The rear end of a tool arm's soft cover needs a piece that closes the space between the moving links and the fixed block behind them. It keeps out fingers and dirt. Volume is 240 a year.

Datum is the seam where it is sewn to the main cover, x rearward, heights from the middle of the arm. At the seam the cover is 108 mm wide and 150 mm high inside, with 25 mm corners. The block has a fastening pad on each side, 12 mm wide and 40 mm high, centred at x = 20.

An adjusting knob of 42 mm stays on the arm. Its 15 mm hub comes up through the top at x = 75 and must remain in reach. The links, and the cover with them, swing 55 degrees up and down while block and knob stand still. The lower link needs a free width of 80 mm underneath.

One edge moves with the links and the other is held on the block, so this piece has to fold at every stroke. Padded cloth 3 mm thick does that and still closes the gap on top. At the sides it does so only while the arm is level or sinks. It is cut flat by laser, which makes the slots and slits in one pass.

Top and bottom taper by 13 degrees toward the block. The top runs furthest, 94 mm, to get past the knob's hub and its slot, which ends at 89 mm. The sides stop at 60 mm, well beyond the pads, and the underside at 36 mm. Underneath, an 80 mm wide strip is left out for the lower link. Left open, it would let fingers reach the link's rear end, where the gap to the block closes from about 27 to 10 mm as the arm sinks. An apron of 0.5 mm cloth therefore runs below the link from the seam to the block's underside, gathered on elastic along both edges. It is sewn on at the seam only and lies outside the padded cloth.

The apron is 140 mm wide, measured round the corners. At 100 mm it would leave 13 mm open under the sides' slanting edge at x = 50. Behind the sides it narrows to 64 mm, to stay clear of the folded arm. At 55 degrees up it has to span 180 mm round the block's underside, and 12 mm more lie on a pad, so it is cut 200 mm long. With the arm level it gathers to 102 mm, and below that it hangs in a loose fold. The program draws it level and smooth, without the last 20 mm, which turn up to the pad.

The main cover opens along the middle of its underside, so the apron is made in two halves that lap by 40 mm. One hook-and-loop patch at the seam and another at the rear end hold them together. The second is needed because the lap is as wide as the pad on the block, so that only the inner half sticks to the pad. The block's designer is asked for that pad: a third one of 12 x 40 mm, laid across the slope at the rear of the block's underside, centred at x = 82 and 34 mm below the middle.

A narrow slit in each side runs from the free edge almost to the seam. It parts the top from the sides, so the top can tip while the sides stay on their pads. As drawn, they are pulled off when the arm rises. The cover turns about a pivot 30 mm behind the seam and 38 mm above the middle, so at 55 degrees up the seam has moved from 14 to 36 mm away from the pad's upper front corner, and from 14 to 69 mm away from the lower one. Before the piece is made, each side needs a pleat of thin cloth let in between seam and pad, with 25 mm of slack at the pad's top and 60 mm from its foot down.

The hub stands in a slot of 28 x 18 mm, longer than it is wide because the cloth moves along the arm. A 4 mm slit runs on from it toward the seam and opens to let the flap over the knob.

CAD program (FreeCAD, mm):

```python
"""Sleeve flap."""

import math
import FreeCAD as App
import Part
from FreeCAD import Vector

PIVOT_Z = 38
LINK_BACK = 35
SLEEVE_T = 3
SLEEVE_HALF = 54
SLEEVE_R = 25
TAPE_T = 2
SLEEVE_TOP = PIVOT_Z + LINK_BACK + TAPE_T
FLAP_TAPER = 13
FLAP_GAP = 80
FLAP_EDGE = [(36, -80), (36, -62), (60, -34, 15), (60, 21, 6), (6, 58), (7, 59.5), (61, 25, 4), (71, 46, 20), (94, 51), (94, 80)]  # from the side, back from its seam
KNOB_SLOT_X, KNOB_SLOT, KNOB_SLIT = 75, (28, 18), (50, 4)
APRON_T, APRON_H = 0.5, 22  # it reaches so far up the sides
APRON_PLAN = [(1, -60), (53, -60), (60, -32), (80, -32)]  # half of it, from above, back from the seam


def outline(*corners):
    """A polygon; a corner's third number is its radius."""
    points = [Vector(c[0], c[1], 0) for c in corners]
    edges, ends = [], []
    for i, corner in enumerate(corners):
        p = points[i]
        if len(corner) == 2:
            ends.append((p, p))
            continue
        radius = corner[2]
        back = (points[i - 1] - p).normalize()
        on = (points[(i + 1) % len(points)] - p).normalize()
        half = back.getAngle(on) / 2
        start = p + back * (radius / math.tan(half))
        end = p + on * (radius / math.tan(half))
        middle = p + (back + on).normalize() * (radius / math.sin(half) - radius)
        edges.append(Part.Arc(start, middle, end).toShape())
        ends.append((start, end))
    for i in range(len(ends)):
        edges.append(Part.makeLine(ends[i - 1][1], ends[i][0]))
    return Part.Face(Part.Wire(Part.sortEdges(edges)[0]))


def both_sides(*half):
    """Corners below the x axis, from left to right, and their mirror images."""
    return (*half, *((p[0], -p[1], *p[2:]) for p in half[::-1] if p[1]))


def both_ways(face, way):
    """The face extruded along the vector and as far against it."""
    return face.translated(way * -1).extrude(way * 2)


def from_side(face, half):
    """A block with this outline in the XZ plane."""
    return both_ways(face.rotated(Vector(0, 0, 0), Vector(1, 0, 0), 90), Vector(0, -half, 0))


def slot(left, right, width):
    """A slot along the x axis with round ends."""
    r = width / 2
    a, b = left + r, right - r
    return Part.Face(Part.Wire([
        Part.makeLine(Vector(a, -r, 0), Vector(b, -r, 0)),
        Part.Arc(Vector(b, -r, 0), Vector(right, 0, 0), Vector(b, r, 0)).toShape(),
        Part.makeLine(Vector(b, r, 0), Vector(a, r, 0)),
        Part.Arc(Vector(a, r, 0), Vector(left, 0, 0), Vector(a, -r, 0)).toShape(),
    ]))


def sleeve_skin(taper, edge, gap, slots=()):
    """The inside of a tapered end, x out from its seam; edge is its free edge, seen from the side."""
    length, slope = edge[-1][0] + 1, math.tan(math.radians(taper))
    form = from_side(outline(*both_sides((-10, -SLEEVE_TOP - 10 * slope), (length, length * slope - SLEEVE_TOP))), SLEEVE_HALF)
    form = form.makeFillet(SLEEVE_R, [e for e in form.Edges if abs(e.CenterOfMass.x - (length - 10) / 2) < 1])
    cloth = from_side(outline((0, edge[0][1]), *edge, (0, edge[-1][1])), SLEEVE_HALF + 1)
    cloth = cloth.cut(Part.makeBox(2 * length, gap, 2 * SLEEVE_TOP, Vector(-length, -gap / 2, -2 * SLEEVE_TOP)))
    for face in slots:
        cloth = cloth.cut(face.extrude(Vector(0, 0, 2 * SLEEVE_TOP)))
    sides = sorted(form.Faces, key=lambda f: f.CenterOfMass.x)[1:-1]
    return Part.Shell(sides).common(cloth)


def flap_skin():
    """The knob's hub stands in the slot, and the slit lets the flap over the knob."""
    slots = [
        slot(KNOB_SLOT_X - KNOB_SLOT[0] / 2, KNOB_SLOT_X + KNOB_SLOT[0] / 2, KNOB_SLOT[1]),
        slot(KNOB_SLOT_X - KNOB_SLIT[0], KNOB_SLOT_X, KNOB_SLIT[1]),
    ]
    return sleeve_skin(FLAP_TAPER, FLAP_EDGE, FLAP_GAP, slots)


def thicken_flat(face, thickness):
    """A flat piece of skin, thickened outwards."""
    out = face.normalAt(0, 0)
    if out.dot(face.CenterOfMass) < 0:
        out = out * -1
    return face.extrude(out * thickness)


def thicken_bend(face, thickness):
    """A round piece of skin, thickened outwards: a tube, cut square to the skin along the edges of the face."""
    axis, centre, radius = face.Surface.Axis, face.Surface.Center, face.Surface.Radius

    def foot(p):
        return centre + axis * (p - centre).dot(axis)

    walls = []
    for edge in face.Edges:
        curve = edge.Curve.toBSpline(edge.FirstParameter, edge.LastParameter)
        poles = curve.getPoles()
        corners = [v.Point for v in edge.Vertexes]
        for i in (0, -1):
            poles[i] = min(corners, key=poles[i].distanceToPoint)
        rims = []
        for reach in (radius - 1, radius + thickness + 1):
            rim = curve.copy()
            for i, p in enumerate(poles, 1):
                rim.setPole(i, foot(p) + (p - foot(p)) * (reach / radius))
            rims.append(rim)
        if isinstance(edge.Curve, Part.Line):
            a, b = rims
            walls.append(Part.Face(Part.makePolygon([a.StartPoint, a.EndPoint, b.EndPoint, b.StartPoint, a.StartPoint])))
        else:
            walls.append(Part.makeRuledSurface(rims[0].toShape(), rims[1].toShape()))
    fence = Part.Compound(walls)
    fence.sewShape()

    # the tube's seam lies away from the face
    middle = face.CenterOfMass
    away = (foot(middle) - middle).normalize()
    length = face.BoundBox.DiagonalLength
    tube = Part.makeCylinder(radius + thickness, 2 * length).cut(Part.makeCylinder(radius, 2 * length))
    tube.Placement = App.Placement(foot(middle) - axis * length, App.Rotation(away, axis.cross(away), axis, "ZXY"))
    pieces = tube.generalFuse([fence])[0].Solids
    return min(pieces, key=lambda s: s.Volume)


def flap_apron():
    """Thin cloth below the lower link, without its gathers. It lies on the flap, drawn half sunk into it."""
    lean = math.radians(FLAP_TAPER)

    def at(y, height):
        return Vector(-height * math.sin(lean), y, height * math.cos(lean) - SLEEVE_TOP)

    flat = SLEEVE_HALF - SLEEVE_R
    edges, tops = [], []
    for out in (SLEEVE_T + APRON_T / 2, SLEEVE_T - APRON_T / 2):
        r = SLEEVE_R + out
        top = flat + math.sqrt(r**2 - (SLEEVE_R - APRON_H) ** 2)
        bend = r * math.sqrt(0.5)
        for side in (-1, 1):
            edges.append(Part.Arc(at(side * top, APRON_H), at(side * (flat + bend), SLEEVE_R - bend), at(side * flat, -out)).toShape())
        edges.append(Part.makeLine(at(-flat, -out), at(flat, -out)))
        tops.append(top)
    for side in (-1, 1):
        edges.append(Part.makeLine(at(side * tops[0], APRON_H), at(side * tops[1], APRON_H)))
    profile = Part.Face(Part.Wire(Part.sortEdges(edges)[0]))
    cloth = both_ways(profile, Vector(math.cos(lean), 0, math.sin(lean)) * (2 * SLEEVE_TOP))
    return cloth.common(both_ways(outline(*both_sides(*APRON_PLAN)), Vector(0, 0, 2 * SLEEVE_TOP)))


skin = flap_skin()
apron = flap_apron()

part = [
    thicken_flat(face, SLEEVE_T) if isinstance(face.Surface, Part.Plane) else thicken_bend(face, SLEEVE_T)
    for face in skin.Faces
]

result = part[0].multiFuse(part[1:] + [apron]).removeSplitter()
Part.show(result)
```
